- The pivot between a robot's forearm and its wrist; up to 5 kN across it, with shocks.
- Datum: near face of the wrist housing, z = 0; the far face is at 166.
- Housing: 45 mm bores from z = 0 to 33 and from 133 to 148. Six M5 threads on a 59 circle in the near face stop the shaft turning.
- Forearm: two taper roller bearings with 35 mm bores, inner rings ending at z = 48 and z = 118. A 45 x 62 lip seal runs at z = 38 to 46.
- A loose sleeve, 35 mm inside and 45 outside, reaches from z = 118 to 148.5.
- Beyond it come a 5 mm collar, a tab washer and an M25 x 1.5 locknut, 13.3 mm together, which set the preload.
- It must go in from the near side. 200 a year.

Everything slides on from one end, so the shaft steps down from the head: 72 mm, 45, 35, then M25 x 1.5.

The 44.95 mm length fills the near bore, carries the lip seal and ends at z = 48 as the shoulder for the first bearing. The 35 mm length stops at z = 148, half a millimetre short of the sleeve's end, so the nut presses the sleeve and not the shaft. A 4 mm relief lets the thread run out, and the collar bridges it. A slot 5 mm wide takes the washer's tab.

Each bearing takes 2.5 kN about 40 mm from its support: 100 N m on a 35 mm section is 24 MPa. The bearings set the diameter, and 42CrMo4 leaves plenty for a crash.

The head is 10 mm thick, with six M5 screws sunk 4.5 mm. All seats and the thread are turned in one chucking, on the tailstock's centre, so both bearings run true. The shaft ends at 162.5 mm, inside the housing.

CAD program (CadQuery, mm):

```python
"""Wrist shaft."""

import cadquery as cq

PLAY = 0.05  # a spigot is this much under its bore

TIP_HALF = 46
WRIST_BEARING = (35, 62, 18)
SEAL_ROOM = 11  # from a hub's face to the back of the bearing's cone; the seal's lip looks outward, so that dust stays out and old grease purges past it
WRIST_BOSS = 83
WRIST_SHAFT_D, WRIST_NUT_DEPTH = 45, 18
WRIST_HEAD_D = 72
NUT_THREAD = 25
RELIEF_D = 22.5
RELIEF_W = 4
THREAD_L = 10.5
TAB_SLOT = (5, 2.5, 9.5)
NUT_END = RELIEF_W + THREAD_L - 0.5  # a shaft ends this far beyond what its collar presses
WRIST_HEAD_T = 10
WRIST_NUT_OUT = WRIST_BOSS - WRIST_NUT_DEPTH + 0.5
WRIST_SHAFT_L = WRIST_BOSS + WRIST_NUT_OUT + NUT_END
WRIST_HEAD_HOLES = (5.5, 9.5, 4.5)  # M5 cap screws: clearance, counterbore, sink


shoulder = WRIST_BOSS - TIP_HALF + SEAL_ROOM

# Head, spigot and bearing seat
shaft = (
    cq.Workplane("XY", origin=(0, 0, -WRIST_HEAD_T))
    .circle(WRIST_HEAD_D / 2)
    .extrude(WRIST_HEAD_T)
    .faces("<Z").edges().chamfer(0.8)
    .faces(">Z").workplane()
    .circle((WRIST_SHAFT_D - PLAY) / 2)
    .extrude(shoulder)
    .faces(">Z").edges().chamfer(1)
    .faces(">Z").workplane()
    .circle(WRIST_BEARING[0] / 2)
    .extrude(WRIST_SHAFT_L - THREAD_L - RELIEF_W - shoulder)
    .faces(">Z").edges().chamfer(0.8)
)

# A shaft's end: relief and thread for the locknut.
shaft = (
    shaft.faces(">Z").workplane()
    .circle(RELIEF_D / 2)
    .extrude(RELIEF_W)
    .faces(">Z").workplane()
    .circle(NUT_THREAD / 2)
    .extrude(THREAD_L)
    .faces(">Z").edges().chamfer(1)
)

# Clearance holes for cap screws, counterbored from the head's outer face
shaft = (
    shaft.faces("<Z").workplane()
    .polarArray(59 / 2, 30, 360, 6)
    .cboreHole(*WRIST_HEAD_HOLES)
)

# The slot for the lock washer's tab, open at the shaft's end.
tab_slot = (
    cq.Workplane(cq.Plane(origin=(NUT_THREAD / 2 - TAB_SLOT[1], 0, WRIST_SHAFT_L), xDir=(0, 0, 1), normal=(1, 0, 0)))
    .slot2D(2 * TAB_SLOT[2] + TAB_SLOT[0], TAB_SLOT[0])
    .extrude(2 * TAB_SLOT[1])
)

result = shaft.cut(tab_slot)
```
